A steering knuckle on a small rover swings between the arms of a nylon fork, and we want a separate pivot at top and bottom.

Measured from the wheel axis along the pivot line, the nylon knuckle ends at 16 mm. It has a socket there, 8 mm across and 2 mm deep, with a pilot hole below it for a 2.9 × 13 mm tapping screw whose head is 5.5 mm across. The fork arm runs from 16.2 to 22.2 mm and is bored 8.0 mm. The pivot must stay with the knuckle and turn in the fork, and must go in from outside once the knuckle is in place.

The hardest knock puts 125 N sideways on each pivot. The swing is ±28°, in mud and water, without regular greasing. Two per knuckle, four knuckles per rover and five rovers a year make 40 a year.

The pivot has to slide in from outside, stay with the knuckle and run on nylon in the wet. A plain brass sleeve held by the tapping screw does this. Brass does not rust, runs well against nylon and turns quickly from bar.

The outside is 7.94 mm, which leaves 0.06 mm in the fork's 8.0 mm bore. The hole is 3.1 mm, to pass the 2.9 mm screw.

The length is 7 mm. Seated in the 2 mm socket, the sleeve ends at 21 mm, 1.2 mm below the outer face of the fork. The screw head therefore clamps the sleeve to the knuckle and never pinches the fork. Of the 13 mm screw, 6 mm is left to bite in the knuckle.

About 4.8 mm of the sleeve lies in the fork arm. At 125 N the pressure is 125 / (4.8 × 7.94) = 3.3 N/mm², modest for nylon. Both ends have 0.3 mm chamfers for entry.

The part in build123d (millimetres):

```python
"""Kingpin bush. z = 0 is its end in the knuckle's socket, 14 mm from the wheel axis."""

from functools import cache
from build123d import *

KINGPIN_D = 8
KINGPIN_L = 7
C = 0.3


def steps(z, *lengths, c=C):
    """The outline of a shaft from z on, given as (diameter, to z) for each step or (diameter, to z, diameter there) for a cone, with both ends broken."""
    points = []
    for d, end, *cone in lengths:
        points += [(d, z), (cone[0] if cone else d, end)]
        z = end
    (d0, z0), (d1, z1) = points[0], points[-1]
    return [(d0 - 2 * c, z0), (d0, z0 + c), *points[1:-1], (d1, z1 - c), (d1 - 2 * c, z1)]


BUSH_OUT, BUSH_IN = steps(0, (KINGPIN_D - 0.06, KINGPIN_L)), [(3.1, 0), (3.1, KINGPIN_L)]


def outline(points, plane=Plane.XY, r=0):
    """A closed sketch through points, its corners rounded to r."""
    with BuildSketch(plane) as sketch:
        clockwise = sum(a[0] * b[1] - a[1] * b[0] for a, b in zip(points, points[1:] + points[:1])) < 0
        Polygon(*(points[::-1] if clockwise else points), align=None)
        if r:
            fillet(sketch.vertices(), r)
    return sketch.sketch


def half_section(outside, inside=None):
    """The sketch that is revolved about z for a turned piece."""
    inside = inside or [(0, outside[0][1]), (0, outside[-1][1])]
    if inside[0][1] != outside[0][1]:
        inside = [(0, outside[0][1]), *inside]
    if inside[-1][1] != outside[-1][1]:
        inside = [*inside, (0, outside[-1][1])]
    return outline([(d / 2, z) for d, z in outside + inside[::-1]], Plane.XZ)


def turned(outside, inside=None):
    with BuildPart() as piece:
        revolve(half_section(outside, inside), Axis.Z)
    return piece.part


@cache
def make_kingpin_bush():
    return turned(BUSH_OUT, BUSH_IN)


result = make_kingpin_bush()
```
